The rear end of a 23 mm stepper motor needs a cap that carries the rotor's rear bearing. Measured from the motor body's rim, with minus pointing inwards, the 2 × 5 × 2.5 mm bearing lies from −3.3 to −0.8 mm. A wave washer behind it is 0.5 mm high when it gives its 3 N. The body's bore is 20 mm. Coils fill a ring from about 11 to 17.4 mm in diameter up to −1.8 mm, and the 9.6 mm rotor magnet ends at −3.8 mm. The body offers four M1.6 threads on a 19 mm square, 8.5 mm below the rim and outside the shell. The motor works in vacuum down to −70 °C; 40 caps are made each year.

The bearing must sit true to the stator, so the cap centres itself in the body's own bore. A 19.97 mm spigot, 1 mm long, does that and stays 0.8 mm short of the coils.

From it a 7.5 mm boss reaches in to −3.3 mm, through the middle of the coils, and stops 0.5 mm before the magnet. Its 5.01 mm seat is 3 mm deep: 2.5 mm for the bearing and 0.5 mm for the washer. The bearing can slide there, so the washer keeps both motor bearings loaded.

The plate is 1.5 mm thick and 24.4 mm across, with four ears over the threads for long screws outside the shell. There is an 11 mm recess, 1 mm deep, in the back; 0.8 mm of floor remains behind the washer.

Stainless 303 turns cleanly. At −70 °C the seat closes on the bearing by 5 × 7 × 10⁻⁶ × 90 = 0.003 mm, within its 0.01 mm of play. Spigot and seat are cut in one chucking, the recess in a second, and the ears are milled.

The model, in CadQuery:

```python
"""Motor cap. The motor body's rim lies at Z = 47, and +Z points outwards."""

import math
import cadquery as cq


def polar(r, angle, centre=(0, 0)):
    return (centre[0] + r * math.cos(math.radians(angle)), centre[1] + r * math.sin(math.radians(angle)))


def bearing_to(a, b):
    return math.degrees(math.atan2(b[1] - a[1], b[0] - a[0]))


def meet(a, ra, b, rb, side):
    """The point ra from a and rb from b, left (1) or right (-1) of the line from a to b."""
    d = math.dist(a, b)
    return polar(ra, bearing_to(a, b) + side * math.degrees(math.acos((ra * ra + d * d - rb * rb) / (2 * ra * d))), a)


def square(centre, half):
    return [(centre[0] + i * half, centre[1] + j * half) for i, j in ((1, 1), (-1, 1), (-1, -1), (1, -1))]


CLEAR = {1.6: 1.8, 2: 2.2, 3: 3.4}
PLAY = 0.03  # off the shaft of a sliding fit
MOTOR_END = 47
MOTOR_CAP_D = 24.4
MOTOR_CAP_T = 1.5
MOTOR_EAR_AT, MOTOR_EAR_R, MOTOR_EAR_BLEND, RECESS_D, RECESS_H = 9.5, 1.9, 1.7, 11, 1
MOTOR_SCREWS = square((0, 0), MOTOR_EAR_AT)
STATOR_D = 20
MOTOR_SEAT_D, MOTOR_BEARING_W, MOTOR_BEARINGS, MOTOR_WAVE, MOTOR_BOSS_D = 5.01, 2.5, (34, 43.7), 0.5, 7.5
MOTOR_PILOT_L = 1
MOTOR_BACK, CAP_SEAT = MOTOR_END + MOTOR_CAP_T, MOTOR_BEARINGS[1] + MOTOR_BEARING_W + MOTOR_WAVE


def blend(ear, side):
    """The ends, on the disc and on the ear, of the hollow on one side of an ear."""
    centre = meet((0, 0), MOTOR_CAP_D / 2 + MOTOR_EAR_BLEND, ear, MOTOR_EAR_R + MOTOR_EAR_BLEND, side)
    return polar(MOTOR_CAP_D / 2, bearing_to((0, 0), centre)), polar(MOTOR_EAR_R, bearing_to(ear, centre), ear)


# The disc with its four ears, anticlockwise
outline = cq.Workplane("XY", origin=(0, 0, MOTOR_END)).moveTo(*blend(MOTOR_SCREWS[-1], 1)[0])
for ear in MOTOR_SCREWS:
    disc_in, ear_in = blend(ear, -1)
    disc_out, ear_out = blend(ear, 1)
    bearing = bearing_to((0, 0), ear)
    outline = (
        outline.threePointArc(polar(MOTOR_CAP_D / 2, bearing - 45), disc_in)
        .tangentArcPoint(ear_in, relative=False)
        .threePointArc(polar(MOTOR_EAR_R, bearing, ear), ear_out)
        .tangentArcPoint(disc_out, relative=False)
    )
cap = outline.close().extrude(MOTOR_CAP_T)

# Pilot in the stator, and the bearing boss
pilot = (
    cq.Workplane("XY", origin=(0, 0, MOTOR_END - MOTOR_PILOT_L))
    .circle((STATOR_D - PLAY) / 2)
    .extrude(MOTOR_PILOT_L)
)
boss = (
    cq.Workplane("XY", origin=(0, 0, MOTOR_BEARINGS[1]))
    .circle(MOTOR_BOSS_D / 2)
    .extrude(MOTOR_END - MOTOR_PILOT_L - MOTOR_BEARINGS[1])
)

# Bearing seat, recess and screw holes
seat = (
    cq.Workplane("XY", origin=(0, 0, MOTOR_BEARINGS[1]))
    .circle(MOTOR_SEAT_D / 2)
    .extrude(CAP_SEAT - MOTOR_BEARINGS[1])
)
recess = cq.Workplane("XY", origin=(0, 0, MOTOR_BACK - RECESS_H)).circle(RECESS_D / 2).extrude(RECESS_H)
screws = (
    cq.Workplane("XY", origin=(0, 0, MOTOR_END))
    .pushPoints(MOTOR_SCREWS)
    .circle(CLEAR[1.6] / 2)
    .extrude(MOTOR_CAP_T)
)

result = cap.union(pilot).union(boss).cut(seat).cut(recess).cut(screws)
```
